In a servo's gear train, this wheel turns about a fixed pin that stands on a bridge, and it has to reach teeth that lie below the bridge's top. Measured from that top, an 11-tooth pinion (module 0.3, shift 0.35) drives it from -4.85 to -2.55 mm, at 9 mm centres and 4.45:1. Beneath, another wheel's top is at -4.85. Above -2.5 a 7.1 mm pinion turns on the same neighbouring axis. The bridge reaches 4.0 mm from the pin's axis. The wheel must drive a hardened 9-tooth pinion of module 0.4, shift 0.45, whose tooth ends are turned to 4 mm over 1.5 mm and end at a shoulder 1.65 mm above the bridge. Stall torque is 0.2 N m, in grease. Make 50,000 a year.

The teeth must sit low and the drive leaves high, with a fixed bridge between. That makes the wheel a hat: toothed brim, thin-walled tube and crown.

The brim has 49 teeth with a shift of -0.35, to suit the 9 mm centres. Its 1.4 mm face stays under the neighbouring 7.1 mm pinion. That pinion leaves 9 - 3.57 = 5.43 mm of radius above the brim, so the tube is 10.2 mm across. Its 8.7 mm bore clears the bridge by about 0.3 mm.

The tooth force at stall is 200 / 7.35 = 27 N, which brass carries. It is turned and bored from bar, broached and hobbed.

The crown is 1.5 mm thick and has a socket shaped like the pinion's tooth ends, 0.03 mm tight. The brass yields a little and grips tips and flanks, so the teeth carry the torque. A countersink leads the pinion in.

The part in CadQuery (millimetres):

```python
"""Second wheel. Shaped like a hat, to sit over the bridge. z = 0 is the brim's underside, 4.35 mm below the bridge's top."""

import math
import cadquery as cq


class Gear:
    def __init__(self, module, teeth, shift, thinning):
        self.module, self.teeth, self.shift, self.thinning = module, teeth, shift, thinning


class Grip:
    def __init__(self, tips, flanks):
        self.tips, self.flanks = tips, flanks


class Pinion:
    def __init__(self, gear, stub_d, pilot, grip):
        self.gear, self.stub_d, self.pilot, self.grip = gear, stub_d, pilot, grip


LEAD_IN = 0.3
PRESSURE_ANGLE = 20
SECOND_WHEEL = Gear(0.3, 49, -0.35, 0.05)
SECOND_PINION = Gear(0.4, 9, 0.45, 0)
SECOND_FACE = 1.4
HAT_D, HAT_BORE, HAT_HEIGHT, HAT_CROWN = 10.2, 8.7, 6, 1.5
GEAR_BREAK = 0.1
BRASS_GRIP = Grip(0.03, 0.03)
SECOND = Pinion(SECOND_PINION, stub_d=4, pilot=3.1, grip=BRASS_GRIP)
SOCKET_SINK, SOCKET_FLOOR_STEPS = 120, 8


def polar(r, degrees):
    return (r * math.cos(math.radians(degrees)), r * math.sin(math.radians(degrees)))


def tip_r(gear):
    return gear.module * (gear.teeth / 2 + 1 + gear.shift)


def root_r(gear):
    return gear.module * (gear.teeth / 2 - 1.25 + gear.shift)


def base_r(gear):
    return gear.module * gear.teeth / 2 * math.cos(math.radians(PRESSURE_ANGLE))


def half_tooth(gear, r, grip=0):
    """Half the angle that an involute tooth takes up at radius r."""
    alpha, roll = math.radians(PRESSURE_ANGLE), math.acos(min(1, base_r(gear) / r))
    thickness = gear.module * (math.pi / 2 + 2 * gear.shift * math.tan(alpha)) - gear.thinning - grip
    return math.degrees(thickness / (gear.module * gear.teeth) + math.tan(alpha) - alpha - math.tan(roll) + roll)


def gear_outline(gear):
    """A spur gear with one tooth on +x. Its root circle lies inside its base circle."""
    start, tip, root = base_r(gear), tip_r(gear), root_r(gear)
    middle = 0.6 * start + 0.4 * tip
    at_start, at_middle, at_tip = (half_tooth(gear, r) for r in (start, middle, tip))
    pitch = 360 / gear.teeth
    outline = cq.Workplane("XY").moveTo(*polar(root, -at_start))
    for k in range(gear.teeth):
        a = k * pitch
        outline = (
            outline.lineTo(*polar(start, a - at_start))
            .threePointArc(polar(middle, a - at_middle), polar(tip, a - at_tip))
            .threePointArc(polar(tip, a), polar(tip, a + at_tip))
            .threePointArc(polar(middle, a + at_middle), polar(start, a + at_start))
            .lineTo(*polar(root, a + at_start))
            .threePointArc(polar(root, a + pitch / 2), polar(root, a + pitch - at_start))
        )
    return outline.close()


def socket_corners(pinion, past=0):
    """The broached socket that grips a pinion's stub teeth. The floor of each slot follows the stub's round tip."""
    gear, inner, outer = pinion.gear, pinion.pilot / 2 + 0.03, (pinion.stub_d - pinion.grip.tips) / 2 + past
    flank = [(r, half_tooth(gear, r, pinion.grip.flanks)) for r in (inner, (inner + outer) / 2, outer)]
    floor = [(outer, flank[-1][1] * (2 * k / SOCKET_FLOOR_STEPS - 1)) for k in range(1, SOCKET_FLOOR_STEPS)]
    tooth = [(r, -a) for r, a in flank] + floor + flank[::-1]
    return [polar(r, a + 360 * k / gear.teeth) for k in range(gear.teeth) for r, a in tooth]


def socket(pinion, height):
    """The socket centres the pinion on the stubs' turned tips."""
    tips = cq.Workplane("XY").circle((pinion.stub_d - pinion.grip.tips) / 2).extrude(height)
    return (
        cq.Workplane("XY")
        .polyline(socket_corners(pinion, past=pinion.grip.tips))
        .close()
        .extrude(height)
        .intersect(tips)
    )


def socket_mouth(pinion):
    """The lead-in of a socket; it opens toward +z, at z = 0."""
    r = pinion.stub_d / 2 + GEAR_BREAK
    depth = r / math.tan(math.radians(SOCKET_SINK / 2))
    return cq.Workplane("XZ").polyline([(0, -depth), (r, 0), (0, 0)]).close().revolve(360, (0, 0), (0, 1))


hat = cq.Workplane("XY").circle(HAT_D / 2).extrude(HAT_HEIGHT).faces(">Z").edges().chamfer(LEAD_IN)
bore = cq.Workplane("XY").circle(HAT_BORE / 2).extrude(HAT_HEIGHT - HAT_CROWN)

result = (
    hat.union(gear_outline(SECOND_WHEEL).extrude(SECOND_FACE))
    .cut(bore)
    .cut(socket(SECOND, HAT_HEIGHT))
    .cut(socket_mouth(SECOND).translate((0, 0, HAT_HEIGHT)))
)
```
